- Design the round wall of a rinse and dry bowl for 200 mm wafers: 381 mm inside, 305 mm long, between a faceplate and a back plate of 316L.
- Depths count from the faceplate's rear face, angles anticlockwise from three o'clock, seen from the front.
- Rinse nozzles: nine at 30°, 26.7 mm apart, the middle one at 155 mm. Their 9.7 mm threads pass into a plastic manifold outside, which moves the outermost by 0.6 mm as it warms. Each seals inside on a 15 mm washer.
- Drying gas: 260 l/min through two openings at 134°, at 142.5 and 167.5 mm, from a chamber 15 mm wide.
- Bleed stub: 10 mm across, at 59° and 292 mm.
- The rotor turns anticlockwise. Water must leave between 270° and 301° into a trough.
- Two heater blankets, 152 x 197 mm, are stuck on outside; the bowl reaches 60 °C.
- No press tool; welding hours are scarce. 200 bowls a year.

A drawn shell would need a press tool, which is ruled out, so the wall is 2 mm sheet of 316L, laser-cut flat with all its holes and then rolled. It can be welded to both plates and electropolished, and its plain outside takes the blankets.

- **Gap:** the wall covers 329° and stays open from 270° to 301°. Water driven round anticlockwise runs off the lower edge into the trough. The opening also saves closing the cylinder with a seam of its own.
- **Nozzle holes:** 11 mm. Round a 9.7 mm thread that leaves 0.6 mm a side, which the warming manifold needs. The 15 mm washer covers 2 mm all round when cold, and still 1.4 mm when the manifold has grown.
- **Gas holes:** 14 mm, just inside the 15 mm chamber. 260 l/min through both makes 0.00433 / 0.000308 = 14 m/s, counted cold.
- **Bleed hole:** 10.2 mm, so the 10 mm stub drops in and is located for welding.

The model, in CadQuery:

```python
"""Bowl wall. z = 0 at the faceplate's rear face, and z runs toward the front.
Depths named _D count from the door's front face, 35 mm ahead of that."""

from math import cos, radians, sin
import cadquery as cq

SIDES = (-1, 1)


def polar(r, angle):
    return r * cos(radians(angle)), r * sin(radians(angle))


BORE = 381
WALL = 2
BOWL_R = BORE / 2 + WALL
FACE_D = 30
FACE_T = 5
BACK_D = 340
DRUM_D = FACE_D + FACE_T
DRUM_L = BACK_D - DRUM_D
LIP_ANGLE = -59
RINSE_ANGLE, NOZZLE_D, NOZZLE_PITCH, NOZZLE_N = 30, 190, 26.7, 9
NOZZLES = [(i - NOZZLE_N // 2) * NOZZLE_PITCH for i in range(NOZZLE_N)]
NOZZLE_HOLE = 11
DRY_ANGLE, DRY_PORT, DRY_PITCH = 134, 14, 25
BLEED_ANGLE = 59
BLEED_D = 327
BLEED = 10
WALL_HOLES = [(NOZZLE_HOLE, RINSE_ANGLE, [NOZZLE_D + u for u in NOZZLES]), (DRY_PORT, DRY_ANGLE, [NOZZLE_D + s * DRY_PITCH / 2 for s in SIDES]),
              (BLEED + 0.2, BLEED_ANGLE, [BLEED_D])]


def drill(d, angle, depths):
    plane = cq.Plane(origin=(0, 0, 0), xDir=(0, 0, 1), normal=(*polar(1, angle), 0))
    return cq.Workplane(plane).pushPoints([(DRUM_D - depth, 0) for depth in depths]).circle(d / 2).extrude(BORE)


wall = cq.Workplane("XY").circle(BOWL_R).circle(BORE / 2).extrude(-DRUM_L)
lip_gap = cq.Workplane("XY").polyline([(0, 0), polar(BORE, -90), polar(BORE, LIP_ANGLE)]).close().extrude(-DRUM_L)
wall = wall.cut(lip_gap)
for d, angle, depths in WALL_HOLES:
    wall = wall.cut(drill(d, angle, depths))

result = wall
```
